Seven steel poles, 24.5 x 3.5 mm at a 7.75 mm pitch along y, are held by this lower block of a magnetic gripper, feet at z 0 and tops at z 6.5; the inner five widen to 5 mm above z 2.7, and 1.2 mm pins enter each from both ends at z 1.7. Above them a magnet pack 24.5 x 40.7 mm, with 8 mm wide ends out to y ±24.65, comes down to z 4, guided by two round-ended pads 30.8 mm long, from x ±12.4 to ±18, above z 12.8. The body bolts on at z 24.3 with M5 screws at (18, -22) and (-18, 22) and 3 mm dowels on the other diagonal, a wear plate takes M3 screws at (±17.45, ±17.25), and the lowest 10 mm must pass between ribs 32 mm apart. The body's four sensor slots run on into the block, down to z 23: two 6.5 mm wide at x ±9, from y 22 outward, and two round ones of 3.6 mm at (±9.59, -23.41), whose 3 mm mouths lean outward by 22 degrees. The poles pull 548 N down and 130 N sideways; 800 a year.

The block must not short the poles magnetically, so it is aluminium, milled from both ends. A step 28.5 mm wide and 11 mm high passes the ribs; its shoulders hold the wear plate's threads.

The pocket is 25.2 x 41.6 mm with a 9.7 x 51 mm tongue for the pack's narrow ends, which leaves side walls of 1.65 mm at the step, and 1.05 mm at the corner reliefs. Its floor, 2.4 mm thick, carries the heads of the five inner poles. The end windows are blind at their outer parts, so those two poles seat upward under a roof at z 6.5.

Windows give each pole 0.05 mm a side. The underside stands at z 0.3, so only steel touches the sheet, and 0.8 mm of aluminium remains below each pin. The two end poles hang on their pins: at 78 N a pole, each pin bears on its 2 mm of wall with 39 / (1.2 x 2) = 16 MPa. The pads' seats have round ends that keep them in the wall.

The model, in CadQuery:

```python
"""Nose."""

from math import cos, radians, sin, tan
import cadquery as cq

M3 = {"d": 3, "drill": 2.5}
M5 = {"d": 5, "drill": 4.2}
DRILL_POINT = 0.5 / tan(radians(59))  # length of a 118 degree point for each mm of diameter
MOUTH = 0.3  # lead-in of holes and seats
EDGE = 0.2  # broken edges
WIDTH, DEPTH, HEIGHT, CORNER = 46, 54, 99, 2
NOSE_Z = 0.3
SHOULDER_Z = 11.3
BODY_Z = 24.3
STEP_W, STEP_CORNER, SHOULDER_BEVEL = 28.5, 1, 3.5
C_X, C_Y, C_R, C_MOUTH, C_ANGLE = 9.59, -23.41, 1.8, 3, 22
T_X = 9
T_Y = 22
T_W = 6.5
SLOT_L = 76
SLOT_END_Y, SLOT_END_R = 26, 0.8  # in the nose the slots end behind a thin wall
WEAR_X, WEAR_Y, WEAR_DEPTH, WEAR_DRILLED = 17.45, 17.25, 6, 7.5  # M3 for a wear plate
TIE_X = 18
TIE_Y = 22
TIE_TAPPED = 7.5
TIE_DRILLED = 9
TIES = [(TIE_X, -TIE_Y), (-TIE_X, TIE_Y)]
DOWELS = [(-TIE_X, -TIE_Y), (TIE_X, TIE_Y)]
DOWEL_DRILL = 2.8
DOWEL_SLIP = 3.03
DOWEL_REAMED = 4.5
REAM_RUNOUT = 1  # the drill goes this much deeper than the reamer
POLES = 7
POLE_PITCH = 7.75
POLE_L = 24.5
POLE_T = 3.5
POLE_R = 0.6
POLE_H = 6.5
POLE_HEAD_Z = 2.7
WINDOW_PLAY = 0.05
WINDOW_L, WINDOW_W = POLE_L + 2 * WINDOW_PLAY, POLE_T + 2 * WINDOW_PLAY
POLE_PIN_D, POLE_PIN_WALL, POLE_PIN_MOUTH = 1.2, 0.8, 0.1  # the wall is the nose's metal under each pin
POLE_PIN_Z = NOSE_Z + POLE_PIN_WALL + POLE_PIN_D / 2
POLE_YS = [(k - POLES // 2) * POLE_PITCH for k in range(POLES)]
MAGNET_T = 3
PLATE_T = 4.3
BOND_LINE = 0.1
PACK_PITCH = PLATE_T + MAGNET_T + 2 * BOND_LINE
PLATE_YS = [(k - POLES // 2) * PACK_PITCH for k in range(POLES)]
CARRIER_L = 2 * PLATE_YS[-1] - PLATE_T
POCKET_W = POLE_L + 0.7
POCKET_L = CARRIER_L + 0.9
POCKET_R = 2
POCKET_LEAD_IN, RELIEF_X = 0.4, 11.2
TONGUE_W, TONGUE_L = 9.7, 51
PAD_SEAT_L, PAD_SEAT_W, PAD_SEAT_X, PAD_Z = 31, 7, 14.5, 12.8


def level(z):
    """A horizontal workplane at this height."""
    return cq.Workplane("XY", origin=(0, 0, z))


def hole(d, depth, drill, drilled, mouth):
    """Cutter for a drilled hole opened out to d, with the drill's point and a 45 degree lead-in."""
    return (
        cq.Workplane("XZ")
        .polyline([
            (0, 0),
            (d / 2 + mouth, 0),
            (d / 2, -mouth),
            (d / 2, -depth),
            (drill / 2, -depth),
            (drill / 2, -drilled),
            (0, -drilled - drill * DRILL_POINT),
        ])
        .close()
        .revolve(360, (0, 0, 0), (0, 1, 0))
        .val()
    )


def tapped(thread, depth, drilled, mouth=MOUTH):
    return hole(thread["d"], depth, thread["drill"], drilled, mouth)


def reamed(d, depth, drill):
    return hole(d, depth, drill, depth + REAM_RUNOUT, MOUTH)


def bevels(size, length, *corners):
    """Cutters for a 45 degree bevel or vee along Y, at each of these points of the XZ plane."""
    return cq.Workplane("XZ").pushPoints(corners).polygon(4, 2 * size).extrude(length, both=True)


def block_corners(width, corner):
    """Outline of a block with chamfered corners, anticlockwise from the front right."""
    x, y = width / 2, DEPTH / 2
    right = [(x - corner, -y), (x, corner - y), (x, y - corner), (x - corner, y)]
    return right + [(-px, py) for px, py in reversed(right)]


def c_slot_end(side):
    """Centre of the round end of a C-slot's mouth in the nose."""
    run = (SLOT_END_Y - C_MOUTH / 2 + C_Y) / cos(radians(C_ANGLE))
    return side * (C_X + run * sin(radians(C_ANGLE))), C_Y - run * cos(radians(C_ANGLE))


# Flange with bevelled shoulders, and the step under it
flange = (
    level(SHOULDER_Z)
    .polyline(block_corners(WIDTH, CORNER))
    .close()
    .extrude(BODY_Z - SHOULDER_Z)
    .faces(">Z")
    .edges()
    .chamfer(EDGE)
    .cut(bevels(SHOULDER_BEVEL, DEPTH, (-WIDTH / 2, SHOULDER_Z), (WIDTH / 2, SHOULDER_Z)))
)
step = (
    level(NOSE_Z)
    .polyline(block_corners(STEP_W, STEP_CORNER))
    .close()
    .extrude(SHOULDER_Z - NOSE_Z)
    .faces("<Z")
    .edges()
    .chamfer(EDGE)
)
nose = flange.union(step)

# Pocket for the pack, relieved at the pack's corners
relief_y = POCKET_L / 2 - POCKET_R
pocket = level(POLE_HEAD_Z).rect(POCKET_W, 2 * relief_y).extrude(BODY_Z)
reliefs = (
    level(POLE_HEAD_Z)
    .pushPoints([(0, -relief_y), (0, relief_y)])
    .slot2D(2 * RELIEF_X + 2 * POCKET_R, 2 * POCKET_R)
    .extrude(BODY_Z)
)
tongue = level(POLE_HEAD_Z).rect(TONGUE_W, TONGUE_L).extrude(BODY_Z).edges("|Z").fillet(POCKET_R)
nose = (
    nose.cut(pocket)
    .cut(reliefs)
    .cut(tongue)
    .cut(bevels(POCKET_LEAD_IN, relief_y, (-POCKET_W / 2, BODY_Z), (POCKET_W / 2, BODY_Z)))
)

# Seats of the guide pads, with their lead-ins
pads = [(-PAD_SEAT_X, 0), (PAD_SEAT_X, 0)]
seats = level(PAD_Z).pushPoints(pads).slot2D(PAD_SEAT_L, PAD_SEAT_W, 90).extrude(BODY_Z - PAD_Z)
seat_mouths = (
    level(BODY_Z - MOUTH)
    .pushPoints(pads)
    .slot2D(PAD_SEAT_L, PAD_SEAT_W, 90)
    .extrude(MOUTH, taper=-45)
)
nose = nose.cut(seats).cut(seat_mouths)

# Pole windows and pin holes, with their lead-ins; the end windows are blind beside the tongue
windows = (
    level(NOSE_Z)
    .pushPoints([(0, y) for y in POLE_YS])
    .rect(WINDOW_L, WINDOW_W)
    .extrude(POLE_H - NOSE_Z)
    .edges("|Z")
    .fillet(POLE_R)
)
inside_x, inside_y = STEP_W / 2 - STEP_CORNER, TONGUE_L / 2
nose = (
    nose.cut(windows)
    .faces("<Z")
    .edges(cq.selectors.BoxSelector((-inside_x, -inside_y, 0), (inside_x, inside_y, 2 * NOSE_Z)))
    .chamfer(EDGE)
)
for side in (-1, 1):
    flank = cq.Plane(origin=(side * STEP_W / 2, 0, POLE_PIN_Z), xDir=(0, 1, 0), normal=(side, 0, 0))
    nose = (
        nose.copyWorkplane(cq.Workplane(flank))
        .pushPoints([(y, 0) for y in POLE_YS])
        .cskHole(POLE_PIN_D, POLE_PIN_D + 2 * POLE_PIN_MOUTH, 90, depth=STEP_W / 2)
    )

# Ends of the sensor slots
t_slots = (
    level(HEIGHT - SLOT_L)
    .pushPoints([(side * T_X, (T_Y + SLOT_END_Y) / 2) for side in (-1, 1)])
    .rect(T_W, SLOT_END_Y - T_Y)
    .extrude(SLOT_L)
    .edges("|Z")
    .fillet(SLOT_END_R)
)
c_slots = level(HEIGHT - SLOT_L).pushPoints([(-C_X, C_Y), (C_X, C_Y)]).circle(C_R).extrude(SLOT_L)
c_mouths = (
    level(HEIGHT - SLOT_L)
    .pushPoints([c_slot_end(-1), c_slot_end(1)])
    .circle(C_MOUTH / 2)
    .extrude(SLOT_L)
)
nose = nose.cut(t_slots).cut(c_slots).cut(c_mouths)

# Holes for the wear plates, the ties and the dowels
wear_hole = tapped(M3, WEAR_DEPTH, WEAR_DRILLED, mouth=EDGE)
tie_hole = tapped(M5, TIE_TAPPED, TIE_DRILLED, mouth=EDGE)
dowel_hole = reamed(DOWEL_SLIP, DOWEL_REAMED, DOWEL_DRILL)
shoulder = cq.Plane(origin=(0, 0, SHOULDER_Z), xDir=(1, 0, 0), normal=(0, 0, -1))
nose = (
    nose.copyWorkplane(cq.Workplane(shoulder))
    .rarray(2 * WEAR_X, 2 * WEAR_Y, 2, 2)
    .cutEach(lambda loc: wear_hole.moved(loc), True)
)
nose = (
    nose.copyWorkplane(level(BODY_Z))
    .pushPoints(TIES)
    .cutEach(lambda loc: tie_hole.moved(loc), True)
)
nose = (
    nose.copyWorkplane(level(BODY_Z))
    .pushPoints(DOWELS)
    .cutEach(lambda loc: dowel_hole.moved(loc), True)
)

result = nose
```
